This shaft carries a fan's impeller and a motor's rotor. Positions run from the motor's front face, positive into the motor.

- Impeller: 1.5 kg, round 14 mm bore, hub from −52.5 to −9.5. A set screw bears on a flat, 13 mm across from the far side; an M6 screw enters the tip. Setting down puts 147 N across the shaft at −31.
- Lip seal for 15 mm, from −4 to 1.
- Front bearing, 15 mm bore, from 2.8 to 11.8. It must hold the shaft against 785 N on the tip.
- Rotor core, bore 15.92 mm, from 16 to 38, turning with up to 1.1 N m.
- Rear bearing, 15 mm bore, from 46.9 to 55.9, with a 1 mm washer in front.
- 1,500 rpm, 20,000 a year.

Everything here is round except one flat, so I turn it from C45 bar and grind the fits between centres. The same ground 15 mm surface serves the front bearing and the seal.

A 19 mm collar between 11.8 and 16 mm stops the bearing on one side and the rotor core on the other. A circlip groove in front of the bearing completes its hold: 785 N on 16 mm² of groove wall is 49 MPa. That 14.3 mm groove is also the weakest place in bending, with 147 N × 34 mm / 287 mm³ = 17 MPa. A second groove takes the circlip in front of the rear bearing's washer.

The core presses on a 16 mm knurl. Narrow reliefs beside the collar let both parts seat square. The flat stops 2 mm short of the tip, so a slack set screw meets a lip before the impeller can slide off. The tip has a 7 mm mouth, 6 mm deep, with 15 mm of M6 thread behind it.

CAD program (CadQuery, mm):

```python
"""Shaft. The flat faces +x."""

import math
import cadquery as cq

STOCK = 0.5
WALL = 2.5
LEAD_IN = 0.5
BACK_BOSS_Z = 61
JOURNAL_D = 15
BEARING_W = 9
JOURNAL_PRESS = 0.01
FRONT_BEARING_Z = 2.8
SHAFT_CLIP_T, SHAFT_CLIP_GROOVE, SHAFT_CLIP_SLOT = 1, 14.3, 1.1  # DIN 471 15 x 1
SUPPORT_T = 1
SHIM_T = 0.5
WAVE_H = 1.6
BORE_CLIP_Z = FRONT_BEARING_Z + BEARING_W
SEAT_FLOOR_Z = BACK_BOSS_Z - WALL - STOCK
WAVE_Z = SEAT_FLOOR_Z - SHIM_T - WAVE_H
REAR_BEARING_Z = WAVE_Z - BEARING_W
REAR_CLIP_Z = REAR_BEARING_Z - SUPPORT_T - SHAFT_CLIP_T
SHEET_T, SHEETS, STACK_Z = 0.5, 44, 16
STACK = SHEETS * SHEET_T
STACK_END_Z = STACK_Z + STACK
KNURL_D = 16
COLLAR_D = 19
SHAFT_D, TIP_Z, TIP_CHAMFER, SHOULDER_Z, SHOULDER_CHAMFER = 14, -52.5, 0.3, -9.5, 0.2
FLAT_ACROSS = 13
FLAT_LIP = 2
END_HOLE = 7
END_HOLE_DEPTH, END_THREAD, END_TAP, END_DRILL = 6, 6, 21, 25  # M6 for the impeller's screw
RELIEF_W, RELIEF_DEPTH, CENTRE_D = 1, 0.2, 4
KNURL_END_Z, SHAFT_END_Z = STACK_END_Z + 1, WAVE_Z + LEAD_IN


def tan(degrees):
    return math.tan(math.radians(degrees))


def turned(*points):
    """A solid of revolution about z from (radius, z) corners."""
    return cq.Workplane("XZ").polyline(points).close().revolve(360, (0, 0, 0), (0, 1, 0))


def shaft_outline():
    """(radius, z) from the tip to the rear end."""
    out, journal, knurl, collar = SHAFT_D / 2, (JOURNAL_D + JOURNAL_PRESS) / 2, KNURL_D / 2, COLLAR_D / 2
    return [
        (out - TIP_CHAMFER, TIP_Z), (out, TIP_Z + TIP_CHAMFER), (out, SHOULDER_Z), (journal - SHOULDER_CHAMFER, SHOULDER_Z), (journal, SHOULDER_Z + SHOULDER_CHAMFER),
        # Collar, knurled seat and rear journal
        (journal, BORE_CLIP_Z), (collar, BORE_CLIP_Z), (collar, STACK_Z), (knurl, STACK_Z), (knurl, STACK_END_Z), (journal, KNURL_END_Z),
        (journal, SHAFT_END_Z - LEAD_IN), (journal - LEAD_IN, SHAFT_END_Z)]


shaft = turned((0, TIP_Z), *shaft_outline(), (0, SHAFT_END_Z))

# Reliefs on both sides of the collar, circlip grooves and centre hole
for z, d, wide in ((BORE_CLIP_Z - RELIEF_W, JOURNAL_D - 2 * RELIEF_DEPTH, RELIEF_W), (STACK_Z, KNURL_D - 2 * RELIEF_DEPTH, RELIEF_W),
                   (FRONT_BEARING_Z - SHAFT_CLIP_SLOT, SHAFT_CLIP_GROOVE, SHAFT_CLIP_SLOT), (REAR_CLIP_Z, SHAFT_CLIP_GROOVE, SHAFT_CLIP_SLOT)):
    shaft = shaft.cut(cq.Workplane(origin=(0, 0, z)).circle(COLLAR_D / 2).circle(d / 2).extrude(wide))
shaft = shaft.cut(turned((0, SHAFT_END_Z - CENTRE_D / 2 / tan(30)), (CENTRE_D / 2, SHAFT_END_Z), (0, SHAFT_END_Z)))

shaft = shaft.cut(
    cq.Workplane(origin=(FLAT_ACROSS - SHAFT_D / 2, 0, TIP_Z + FLAT_LIP))
    .box(SHAFT_D, SHAFT_D, SHOULDER_Z - TIP_Z - FLAT_LIP, centered=(False, True, False))
)

for d, depth in ((END_HOLE, END_HOLE_DEPTH), (END_THREAD, END_TAP), (END_THREAD - 1, END_DRILL)):
    shaft = shaft.cut(cq.Workplane(origin=(0, 0, TIP_Z)).circle(d / 2).extrude(depth))
mouth = (END_HOLE + TIP_CHAMFER) / 2
shaft = shaft.cut(turned((0, TIP_Z), (mouth, TIP_Z), (0, TIP_Z + mouth / tan(30))))

result = shaft
```
